A lift truck's fixed mast rail stands behind a steel wall, and an inner mast slides between the two fixed rails. This part joins one rail to the wall and keeps them apart. Datum: the rail's outer side and its foot.

- Rail: flat front flange 47.6 mm wide and 1,244 mm long.
- Wall: 8 mm steel plate, level with the rail at its outer side, foot and top.
- Gap between flange and wall: 7.9 mm, so that the inner mast passes the wall.
- Load: two rollers run up and down the rail, 33 mm from its outer side. The upper one pulls the flange off the wall with up to 14.5 kN and comes within 24 mm of the top; the lower one presses it toward the wall and comes within 45 mm of the foot.
- Nothing may stand out past the flange's edges.
- Dry indoor use; 600 a year; plate stock in inch sizes.

The gap equals a stock plate, 5/16 inch or 7.94 mm, so a flat laser-cut strip needs no machining. S355 welds readily to rail and wall.

The strip runs the full height, because the rollers load the rail almost anywhere. It measures 39.6 × 1,236 mm, 4 mm smaller than the flange all round. That step leaves room for a 4 mm fillet to the rail and another to the wall, both inside the flange's outline.

The strip spans 4 to 43.6 mm from the outer side, so the pull at 33 mm falls between its two long seams and does not peel one of them open. The inner seam takes 29 / 39.6 = 0.73 of it. If 100 mm of strip shares the pull, that seam sees 14,500 × 0.73 / (2.8 × 100) = 38 MPa. The corners are rounded to 3 mm, so the weld can run round them.

The model, in build123d:

```python
"""Rail spacer. Stands the outer rail off the bulkhead, so that the inner mast passes. It is welded all round, first to the rail and then to the wall.

The origin is the middle of the face on the rail, 23.8 from the rail's outer side and 622 above its foot. X runs across the rail, Y up it and Z toward the wall.
"""

from build123d import *

T8 = 7.94
BEAM_Z = 1309
HAND_GAP = 50  # stays between the rail's top and the beam across the inner mast's top when the mast is down, to ISO 3691-1
MAST_Z0 = 15
MAST_Z1 = BEAM_Z - HAND_GAP
RAIL_D = 47.625
SEAM = 4  # the outer rail's spacer stands in by a weld's leg all round


def pad(width, height, z0, z1, points=((0, 0),), radius=0, plane=Plane.XY, mode=Mode.ADD):
    """Rectangular pads on the open part, from z0 to z1 along the plane's normal."""
    with BuildSketch(plane.offset(z0)) as sketch:
        with Locations(*points):
            RectangleRounded(width, height, radius) if radius else Rectangle(width, height)
    extrude(sketch.sketch, amount=z1 - z0, mode=mode)


with BuildPart() as bar:
    pad(RAIL_D - 2 * SEAM, MAST_Z1 - MAST_Z0 - 2 * SEAM, 0, T8, radius=3)

result = bar.part
```
